On the back of a spraying drone's tank a small circuit board sits in a shallow tray, and this piece closes the tray against rain, rinsing and crop chemicals to IP55. Measured from the tray's centre and the tops of its four screw bosses, the bosses stand at (±17, ±42.5) for 2.9 mm screws; the tray's rim is 62 × 78 mm outside, 2.6 mm wide and 1.4 mm below the boss tops, with a 2 mm foam gasket on it. Five round sockets rise from the board, one with a 15.1 mm sealing band at (0, −7) and four with 9.1 mm bands at x = ±6.5 and ±19.5, y = −27; the bands run from 4.1 to 9.1 mm up, the wider shoulders below them end at 4.1 mm, and 50,000 lids are needed a year.

Five sockets have to pass through without leaking, so their positions must repeat. I mould the lid in glass-filled nylon, which holds size better than a plain grade and stands the splashing.

It is a shallow cap, 62 × 78 mm and 9 mm high, with 2.6 mm walls and top. The foot lands on the bosses, so these and not the screws set the gasket's squeeze: 2 mm down to 1.4. Four ears, 2.5 mm thick, carry the screws outside the seal, and no screw hole can let water in.

The top lies between 6.4 and 9 mm up. That leaves 2.3 mm over the sockets' shoulders and puts the holes against their sealing bands: 2.1 mm of full grip, above a 0.5 mm chamfer that leads the bands in. The holes are 14.7 and 8.7 mm, 0.4 mm under the bands, which squeezes them 0.2 mm a side. Holes only 0.1 mm under would squeeze them 0.05 mm a side, and a socket soldered 0.1 mm off its place would open a gap on one side; here that side keeps 0.1 mm of squeeze. The sockets' ends, 14 and 8 mm across, still pass. Walls lean 1.5 degrees for release, and the inside corner has a 1.2 mm radius.

The model, in CadQuery:

```python
"""Box lid. X and Y start at the tray's centre; the boss tops, on which the lid lands, are at Z = 10."""

import math
import cadquery as cq

COVE = 1.2
PANEL_BOSS = 10
BOX_SIZE = (62, 78)
BOX_WALL = 2.6
BOX_TOP = 19
BOX_SCREWS = [(x, y) for x in (-17, 17) for y in (-42.5, 42.5)]
SOCKETS = {
    "M12 power": [(0, -7)],
    "M8 3": [(19.5, -27), (6.5, -27)],
    "M8 4": [(-6.5, -27), (-19.5, -27)],
}
ROUND_BORES = {"M12 power": 14.7, "M8 3": 8.7, "M8 4": 8.7}  # 0.4 under the sockets' bands
LEAD_IN = 0.5  # chamfer under the holes, for the bands


def rect(w, h, r):
    return cq.Sketch().rect(w, h).vertices().fillet(r)


base = cq.Workplane("XY", origin=(0, 0, PANEL_BOSS))
under = BOX_TOP - BOX_WALL

lid = base.placeSketch(rect(*BOX_SIZE, 5)).extrude(BOX_TOP - PANEL_BOSS, taper=1.5)

lugs = (
    base.pushPoints([(x, y - math.copysign(2, y)) for x, y in BOX_SCREWS])
    .rect(9, 12)
    .extrude(2.5)
    .edges("|Z")
    .fillet(4)
)

# A cut whose floor meets its walls in a radius.
pocket = (
    base.placeSketch(rect(BOX_SIZE[0] - 2 * BOX_WALL, BOX_SIZE[1] - 2 * BOX_WALL, 5 - BOX_WALL))
    .extrude(under - PANEL_BOSS, taper=1.5)
    .faces(">Z")
    .edges()
    .fillet(COVE)
)

screws = base.pushPoints(BOX_SCREWS).circle(3.2 / 2).extrude(BOX_TOP - PANEL_BOSS)

lid = lid.union(lugs).cut(pocket).cut(screws)

for kind, places in SOCKETS.items():
    bore = ROUND_BORES[kind]
    lid = lid.cut(base.pushPoints(places).circle(bore / 2).extrude(BOX_TOP - PANEL_BOSS))
    # the chamfer's cone runs on into the hole
    lid = lid.cut(
        cq.Workplane("XY", origin=(0, 0, under))
        .pushPoints(places)
        .circle(bore / 2 + LEAD_IN)
        .extrude(2 * LEAD_IN, taper=45)
    )

result = lid
```
